A soft air hose, 8 mm outside and 5 inside, must connect to a pump box by hand and without tools. The user may have only one good hand. Design the plug on the hose's end. Depths are from the box's outer face.

- The wall is 2 mm thick, with a round hole of 8.1 mm and an upright slot through it, 3.0 wide and 10.8 high.
- Behind it, from 4.2 mm deep, a socket narrows over 1.5 mm to a smooth bore of 6.9 mm, which ends at 10.4 mm.
- A stop in the box allows a quarter turn.
- Seal with a standard O-ring, 4.5 x 1.5 mm, against -60 to +110 kPa.
- The air pushes the plug out with about 4 N; the arm also tugs on the hose.
- 30,000 a year.

Push and quarter-turn suits one hand, and the slot already asks for it. Two lugs, 10.4 mm across and 2.6 wide, pass the slot and then lie behind the wall with 0.3 mm of play. Each overlaps the round hole's edge by 1.15 mm, so solid plastic takes the 4 N and the tugs, not the seal.

The O-ring sits 7 mm deep, in the smooth part of the bore. It measures 7.5 mm outside, so it passes the 8.1 mm hole untouched. Between its 4.5 mm groove and the 6.9 mm bore there is 1.2 mm for a 1.5 mm cord, a squeeze of 20%.

Outside, a ribbed grip of 11.2 mm by 9 mm gives the fingers hold. A tail with two barbs of 6.4 mm stretches the 5 mm hose, which is also bonded.

The piece is ABS, injection moulded and parted along its axis through the lugs. Two core pins meet inside; the passage widens from there to both ends so that they draw out.

The model, in build123d:

```python
"""Hose plug. Pushed in and turned a quarter, so that its lugs lie behind the wall."""

import functools
from collections import namedtuple
from build123d import *

WALL = 2
SHANK_D = 7.6
SHANK_L = 4
NOSE_D = 6.7
NOSE_L = 10
NOSE_PASSAGE = 2.4
LUG_R, LUG_W, LUG_T = 5.2, 2.6, 1.5  # quarter-turn lugs
ORING_BORE = 4.5
ORING_CORD = 1.5
ORING_AT = 7
GRIP_D, GRIP_L, GRIP_RIBS = 11.2, 9, 3
Barb = namedtuple("Barb", "shank crest bore long steps")
LARGE_BARB = Barb(5.8, 6.4, 3, 11, 2)


def outline(points, plane=Plane.XY):
    """A closed sketch through (x, y) or (x, y, corner radius)."""
    with BuildSketch(plane) as sketch:
        Polygon(*[p[:2] for p in points], align=None)
        for x, y, radius in (p for p in points if len(p) > 2):
            fillet(sketch.vertices().sort_by_distance((x, y, 0))[0], radius)
    return sketch.sketch


def bars(wide, long, plane, places=((0, 0),)):
    with BuildSketch(plane) as sketch:
        with Locations(*places):
            Rectangle(wide, long)
    return sketch.sketch


@functools.cache
def barb(size):
    """A solid hose tail along X from the origin."""
    with BuildPart() as tail:
        tooth = 0.55 * size.long / size.steps
        teeth = [(size.long - k * tooth, d / 2) for k in range(size.steps, 0, -1) for d in (size.shank, size.crest)]
        revolve(outline([(-0.5, 0), (-0.5, size.shank / 2), *teeth, (size.long, size.shank / 2 - 0.1), (size.long, 0)]), Axis.X)
    return tail.part


def core_pin(d, start, end):
    """A passage that widens from d, so that its pin draws out at the end."""
    start, end = Vector(start), Vector(end)
    long = (end - start).length
    return Solid.make_cone(d / 2, d / 2 + long / 100, long, Plane(start, z_dir=end - start))


pitch, groove = GRIP_L / GRIP_RIBS, 0.7 * ORING_CORD
ribs = [p for k in range(GRIP_RIBS) for r in [GRIP_D / 2 - 0.3 * k]
        for p in ((k * pitch, r - 1.2), (k * pitch + 0.1, r, 0.5), (k * pitch + 1.9, r, 0.5), (k * pitch + 2, r - 1.5))]
nose = [(-NOSE_L, 0), (-NOSE_L, NOSE_D / 2 - 0.5), (0.5 - NOSE_L, NOSE_D / 2), (-ORING_AT - groove, NOSE_D / 2), (-ORING_AT - groove, ORING_BORE / 2),
        (groove - ORING_AT, ORING_BORE / 2), (groove - ORING_AT, NOSE_D / 2), (-SHANK_L - 0.5, NOSE_D / 2), (-SHANK_L, SHANK_D / 2), (0, SHANK_D / 2)]
with BuildPart() as plug:
    revolve(outline([*nose, *ribs, (GRIP_L, ribs[-1][1]), (GRIP_L, 0)]), Axis.X)
    with Locations((GRIP_L, 0, 0)):
        add(barb(LARGE_BARB))
    extrude(bars(LUG_T, 2 * LUG_R, Plane.XY, [(-WALL - 0.3 - LUG_T / 2, 0)]), LUG_W / 2, both=True)
    for bore, end in ((NOSE_PASSAGE, -NOSE_L), (LARGE_BARB.bore, GRIP_L + LARGE_BARB.long)):
        add(core_pin(bore, (0, 0, 0), (end, 0, 0)), mode=Mode.SUBTRACT)

result = plug.part
```
